Everything in a clockwork tortoise stands on this floor pan, and the shell closes over it. 100,000 a year.

Datum: underside of the floor, on the key's axis; x aft, z up.
- Shell rim: oval, 79.6 × 59.6 mm inside. Its tabs fold inward under the pan at the sides and the tail, with their upper faces at z = 3.8.
- Upright journals: 3 mm at the origin, 2 mm at x = ±24.
- Frame tabs, 3 × 0.5 mm: at (−3, ±22.8) with the long side along x, at (−30.5, 0) and (33.3, 0) with the long side along y.
- A 1.8 mm wire end at (23.5, 5). The wire and, aft of x = 27.5, the tail are soft-soldered to the underside.
- Two opposed pawl tongues, 2 mm wide at radius 7.5, push up from below and must lock one way, 5.3 N each. The pawl sweeps radius 12.9 from z = −0.5 down.
- Legs leave sideways forward of x = −16 and aft of x = 8; the neck leaves in front.
- 10 N on the shell comes in at the rim.

The pan must locate three shafts and a frame, so all its holes are pierced in one drawn pressing of 0.3 mm DC01, which is then painted, save where the wire and the tail are soldered on.

The wall rises at 55° to a narrow ledge for the shell's tabs. Above it a lip stands 2 mm up inside the rim with 0.05 mm of play. Wall and lip are cut away where legs and neck pass, which leaves them at both sides and at the tail.

Those cuts weaken the floor, so two beads, 3.8 mm wide and 0.9 mm deep, run in arcs from pivot to pivot, outside the pawl's sweep. Journal holes are 0.1 mm over size; the tab slots have 0.3 mm to spare.

Eight windows, 2.8 mm wide and 2.6 mm long, form the ratchet in the floor itself. A tongue's 5.3 N on a 2 × 0.25 mm tip is only 11 MPa. The notches at the leg openings remain the weak place under the 10 N press.

The part in build123d (millimetres):

```python
"""Belly. Here z = 0 is the ground; the brief's datum, the floor's underside, lies at z = 13.2."""

from functools import cache
from math import atan2, cos, degrees, radians, sin, tan
from build123d import *

SHELL_T = 0.2
PAN = 0.3  # the pan's sheet
PLATE = 0.5  # the frame's sheet, and so its tabs
TAB_W = 3.0  # every folded tab
SLOT_PLAY = 0.3  # a slot is so much longer and wider than its tab
RIM_A, RIM_B = 40.0, 30.0  # half length and half width
RIM_Z = 17.0
RIM_H = 2.8
BELLY_Z = 13.2  # underside
LIP_PLAY, LIP_H = 0.05, 2.0  # the lip inside the shell's rim
WALL_ANGLE, LEDGE_W, BELLY_R = 55, 1.0, 0.6  # the wall, the ledge that the tabs fold under, the corners
BELLY_TRIM = [(-33, 4, 6), (-28, 13.5, 4), (-23, 16.8, 4), (-15.5, 16.8, 4), (-15.5, 32, 0), (8, 32, 0), (8, 16.5, 5), (24, 14.5, 5), (33.5, 4.0, 1.5), (42, 7, 0)]  # x, y, corner radius: room for neck and legs
BEAD_END, BEAD_Y, BEAD_W, BEAD_DEPTH = (23.0, 9.0), 15.2, 3.8, 0.9  # two beads stiffen the floor from pivot to pivot, round the pawl
RATCHET_N, RATCHET_R, RATCHET_L, RATCHET_W = 8, 7.5, 2.6, 2.8  # windows for the pawl
PIVOT_X = 24.0
PIVOT_D = 2.0
ARBOR_D = 3.0
RUN_PLAY = 0.1  # journals in their punched holes
WIRE_D = 1.8
HAIRPIN_R = 2.5
STUB_X = 23.5
GAP_ANGLE = 14
BARREL_POSE = -48
HOOK_AT = 17.3
HOOK_R = 1.2
BRIDGE_ARM_X, BRIDGE_ARM_Y, BRIDGE_NOSE_X, BRIDGE_HEEL_X = -3.0, 22.8, -30.5, 33.3  # middles of the legs


def flanks(start, heading, steps, t):
    """Both sides of a strip, as the points of each straight (a length) and bend (angle, radius of its middle)."""
    at, way, sides = Vector(*start), Vector(1, 0).rotate(Axis.Z, heading), ([], [])
    for step in steps:
        left = Vector(-way.Y, way.X)
        if isinstance(step, tuple):
            angle, radius = step
            centre = at + left * (radius if angle > 0 else -radius)
            spots = [(centre + (at - centre).rotate(Axis.Z, angle * f), left.rotate(Axis.Z, angle * f)) for f in (0, 0.5, 1)]
            way = way.rotate(Axis.Z, angle)
        else:
            spots = [(at, left), (at + way * step, left)]
        at = spots[-1][0]
        for side, off in zip(sides, (t / 2, -t / 2)):
            side.append([p + n * off for p, n in spots])
    return sides


def run(points):
    return Edge.make_line(*points) if len(points) == 2 else Edge.make_three_point_arc(*points)


def rounded(corners):
    """A face through corners (x, y, radius)."""
    face = Face(Wire.make_polygon([c[:2] for c in corners]))
    for x, y, radius in corners:
        if radius:
            face = face.fillet_2d(radius, [face.vertices().sort_by_distance((x, y, 0))[0]])
    return face if face.normal_at().Z > 0 else -face


def both_sides(half):
    return [*half, *((p[0], -p[1], *p[2:]) for p in half[::-1] if p[1])]


@cache
def belly_form(inset, top):
    """All that lies inside the belly's outer face (inset 0) or its inner face (inset PAN)."""
    bend = BELLY_R + PAN / 2
    wall = (RIM_Z - BELLY_Z - 2 * bend * (1 - cos(radians(WALL_ANGLE)))) / sin(radians(WALL_ANGLE))
    steps = [(WALL_ANGLE, bend), wall, (-WALL_ANGLE, bend), LEDGE_W, (90, bend), top - RIM_Z - bend - PAN / 2]
    profile = flanks((0, BELLY_Z + PAN / 2), 0, steps, 2 * inset - PAN)[0]
    lip = SHELL_T + LIP_PLAY + inset + profile[-1][-1].X

    def ring(p):
        return Wire.make_ellipse(RIM_A - lip + p.X, RIM_B - lip + p.X, Plane.XY.offset(p.Y))

    def skin(points):
        rings = [ring(p) for p in points]
        return Face(rings[1], rings[:1]) if points[-1].Y - points[0].Y < 0.01 else Shell.make_loft(rings).face()

    with BuildPart() as form:
        add(Solid(Shell([Face(ring(profile[0][0])), *map(skin, profile), Face(ring(profile[-1][-1]))])).fix())
        with BuildSketch(Plane.XY.offset(BELLY_Z + inset)):
            SlotArc(run([BEAD_END, (0, BEAD_Y), (-BEAD_END[0], BEAD_END[1])]), BEAD_W - 2 * inset * tan(radians(45 / 2)))
            mirror(about=Plane.XZ)
        extrude(amount=-BEAD_DEPTH, taper=45)
    return form.part


def bridge_feet():
    """Where each leg of the bridge, which is the brief's frame, stands, and the way its tab is folded."""
    arms = [(Vector(BRIDGE_ARM_X, s * BRIDGE_ARM_Y), Vector(0, -s)) for s in (1, -1)]
    return [*arms, (Vector(BRIDGE_NOSE_X, 0), Vector(1, 0)), (Vector(BRIDGE_HEEL_X, 0), Vector(-1, 0))]


def tab_slot(at, way, t, play=SLOT_PLAY):
    return Pos(at) * Rot(0, 0, degrees(atan2(way.Y, way.X))) * Face.make_rect(t + play, TAB_W + play)


def belly_holes():
    with BuildSketch() as holes:
        Circle((ARBOR_D + RUN_PLAY) / 2)
        with GridLocations(2 * PIVOT_X, 0, 2, 1):
            Circle((PIVOT_D + RUN_PLAY) / 2)
        with Locations((STUB_X - 0.1, 2 * HAIRPIN_R)):
            SlotOverall(WIRE_D + 0.4, WIRE_D + 0.1)
        with PolarLocations(RATCHET_R, RATCHET_N, ARBOR_POSE):
            with Locations((0, RATCHET_L / 2 - 0.1)):
                RectangleRounded(RATCHET_W, RATCHET_L, 0.3)
        add([tab_slot(at, way, PLATE) for at, way in bridge_feet()])
    return holes.sketch


HOOK_ANGLE = -degrees(atan2(HOOK_R, HOOK_AT))  # from the mainspring's inner end to its outer hook; the windows are turned to suit the key as it stands
ARBOR_POSE = BARREL_POSE + GAP_ANGLE - HOOK_ANGLE

with BuildPart() as belly:
    add(belly_form(0, RIM_Z + LIP_H))
    add(belly_form(PAN, RIM_Z + LIP_H + 1), mode=Mode.SUBTRACT)
    extrude(rounded(both_sides(BELLY_TRIM)), amount=RIM_Z + RIM_H, mode=Mode.INTERSECT)
    extrude(belly_holes(), amount=RIM_Z - 1, dir=(0, 0, 1), mode=Mode.SUBTRACT)

result = belly.part
```
